- Job: the upper platform of a small rover, which holds its camera mast, a drone cradle, two bumpers and loose instruments.
- Datum: centre of the top face, x toward the rear.
- Stands on four posts with M3 threads at (-180, ±50) and (180, ±30).
- Front bumper: M3 at y = ±40, on a face at x = -190, 17 mm down it; the bumper must rise 8° toward its nose. Rear bumper: M3 at y = ±40 on an upright face at x = 190, 15 mm down.
- Cradle feet: M3 at x = 50 and 150, y = ±30. Mast: M3 at (-180, ±10).
- Toggle switch with an M12 neck at (175, 0), its body underneath.
- Instruments with M3 feet at multiples of 10 mm, 5 kg in all, possibly at mid-length.
- Leads are tied to it and round its long edges.
- Dry and dusty. 10 a year.

The posts are 360 mm apart, so 5 kg in the middle bends the plate with 49 × 360 / 4 = 4,410 N mm. I use 2 mm 5052-H32. Across a row of thirteen 4 mm holes, 78 mm of the 130 mm width is left, and the stress is 4,410 / 52 = 85 MPa. That is safe at rest, but jolts add to it, and the plate sags about 8 mm, more with its holes. A jolt that doubles the load gives 170 MPa, and this sheet may yield at 160 MPa, so on four posts the deck does not safely carry 5 kg at mid-length over rough ground. Folded long edges would stiffen it; I keep them flat for the cable ties. Instead, I ask the designer of the rover's body for two more posts like the four, 79 mm long, at (-30, ±50), in place of two short spacers there; the grid has their holes. The lamp's lead, which runs under the deck across the place of the post at y = 50, has to pass inside that post. The longest span is then 210 mm, and the stress at most 49 × 210 / 4 / 52 = 49 MPa, or 99 MPa in that jolt, well under 160 MPa, and the sag falls to a fifth. The deck carries 5 kg at mid-length over rough ground only with these two posts in place.

The 4 mm holes at 10 mm pitch give M3 feet some play and serve posts, cradle and mast as well. The switch gets a 12.2 mm hole, with the grid left out around it.

A 24 mm lip at each end carries a bumper. The rear lip is square. The front one is folded only 82°, which tips its bumper up by the 8° without a wedge. Laser and press brake need no tooling for ten decks.

CAD program (CadQuery, mm):

```python
"""Deck. z = 0 is its underside, so the top face is at z = PLATE."""

from math import hypot
import cadquery as cq

PLATE, PLATE_R = 2, 2  # thickness, inside bend radius
GRID = 10
GRID_HOLE = 4
CORNER_R = 5
PANEL_HOLE, SWITCH_X = 12.2, 175  # the main switch stands on the deck behind the cradle, well away from the tyres
DECK_L = 380
DECK_W = 130
DECK_LIP = 24
FRONT_LIP_HOLE, REAR_LIP_HOLE = 17, 15  # below the deck's top
GUARD_RISE = 8  # the front lip is folded so much short of square, and lifts the guard toward its nose


def steps(limit, pitch=GRID):
    """Places on the grid from -limit to limit."""
    return [pitch * k for k in range(-int(limit // pitch), int(limit // pitch) + 1)]


SETBACK = PLATE + PLATE_R
REACH = DECK_L / 2 - SETBACK  # where the bends start


def lip(angle, depth):
    """A lip folded down by angle at the +x end, with its bend and rounded free corners."""
    bend = (
        cq.Workplane("YZ", origin=(REACH, 0, 0))
        .moveTo(0, PLATE / 2)
        .rect(DECK_W, PLATE)
        .revolve(angle, (0, -PLATE_R, 0), (1, -PLATE_R, 0))
    )
    flange = (
        cq.Workplane("XY", origin=(REACH, 0, 0))
        .box(DECK_LIP - SETBACK, DECK_W, PLATE, centered=(False, True, False))
        .edges("|Z and >X")
        .fillet(CORNER_R)
        .faces(">Z")
        .workplane(origin=(REACH, 0, PLATE))
        .pushPoints([(depth - SETBACK, y) for y in steps(50)])
        .hole(GRID_HOLE)
        .rotate((REACH, 0, -PLATE_R), (REACH, 1, -PLATE_R), angle)
    )
    return bend.union(flange)


grid = [
    (x, y)
    for x in steps(DECK_L / 2 - GRID)
    for y in steps(DECK_W / 2 - GRID / 2)
    if hypot(x - SWITCH_X, y) > GRID
]

top = (
    cq.Workplane("XY")
    .rect(DECK_L - 2 * SETBACK, DECK_W)
    .pushPoints(grid)
    .circle(GRID_HOLE / 2)
    .pushPoints([(SWITCH_X, 0)])
    .circle(PANEL_HOLE / 2)
    .extrude(PLATE)
)

rear_lip = lip(90, REAR_LIP_HOLE)
front_lip = lip(90 - GUARD_RISE, FRONT_LIP_HOLE).rotate((0, 0, 0), (0, 0, 1), 180)

result = top.union(rear_lip).union(front_lip)
```
